The top of a drone's video antenna needs a cover, glued on once the antenna element is in its cup. Use the cup's rim as height zero.

The cup is 21.2 mm across outside. Its mouth is 19.2 mm wide for the first 1.7 mm down, then 18 mm. Two discs of the element, 16.5 mm across, come near the cover: one from 1.3 to 0.3 mm below the rim, one from 2.2 to 3.2 mm above it. Nothing may press on them.

This is the highest point of the craft, so it hits the ground first when a pilot lands upside down. The carrying case leaves it 16 mm above the rim. Radio at 5.8 GHz must pass. We make 2,000 a year.

A cover that lands first should be round and have no edge to catch, so this one is a low dome, 6.4 mm above the rim. ABS lets the signal through and glues well to the cup.

A lip 19 mm across and 1.5 mm long centres the cap in the 19.2 mm mouth and gives the glue its area. It stops 0.2 mm short of the ledge, so the cap seats on the rim. Outside, the cap is 21.6 mm across and covers the joint.

The hollow is 17 mm wide at the lip and narrows slightly upward, so the core draws straight out. It cannot widen above the lip without an undercut, which is why the side wall is 2.3 mm while the roof is 1.3 mm. That thick side suits the knocks. The discs keep about 0.2 mm all round, and the upper one has more than 0.8 mm above it.

CAD program (build123d, mm):

```python
"""Antenna cap, dome up. The cup's rim, the brief's height zero, lies at z = SEAM_Z = 22.8 here."""

import math
from build123d import *

DOWN = (Align.CENTER, Align.CENTER, Align.MAX)
DRAFT = 0.6
LEAN = math.tan(math.radians(DRAFT))
CUP_D = 20.6
SEAM_Z = 22.8
CAP_D = 21.6
CAP_Z = 27.8
DOME = 1.4
SHELL_WALL, CAP_LIP, SHELL_PLAY = 1.3, 1.5, 0.1
CUP_BORE = CUP_D - 2 * SHELL_WALL


def dome(radius, low, shoulder, top, edge):
    """A drafted drum with a domed top."""
    upper = radius - (shoulder - low) * LEAN
    with BuildPart() as drum:
        with BuildSketch(Plane.XZ) as section:
            with BuildLine():
                Polyline((0, top), (0, low), (radius, low), (upper, shoulder))
                TangentArc((0, top), (upper, shoulder), tangent=(1, 0))
            make_face()
            fillet(section.vertices().sort_by_distance((upper, shoulder, 0))[0], edge)
        revolve(axis=Axis.Z)
    return drum.part


def antenna_cap_outside():
    drum = dome(CAP_D / 2, SEAM_Z, CAP_Z, CAP_Z + DOME, 1.2)
    with BuildPart() as cap:
        add(drum)
        with Locations((0, 0, SEAM_Z)):
            Cylinder(CUP_BORE / 2 + 0.6 - SHELL_PLAY, CAP_LIP, align=DOWN)
    return cap.part


def antenna_cap_inside():
    return dome(CUP_BORE / 2 - 0.5, SEAM_Z - CAP_LIP, CAP_Z - SHELL_WALL + 0.4, CAP_Z + DOME - SHELL_WALL, 0.5)


outside, inside = antenna_cap_outside(), antenna_cap_inside()
with BuildPart() as cap:
    add(outside)
    add(inside, mode=Mode.SUBTRACT)

result = cap.part
```
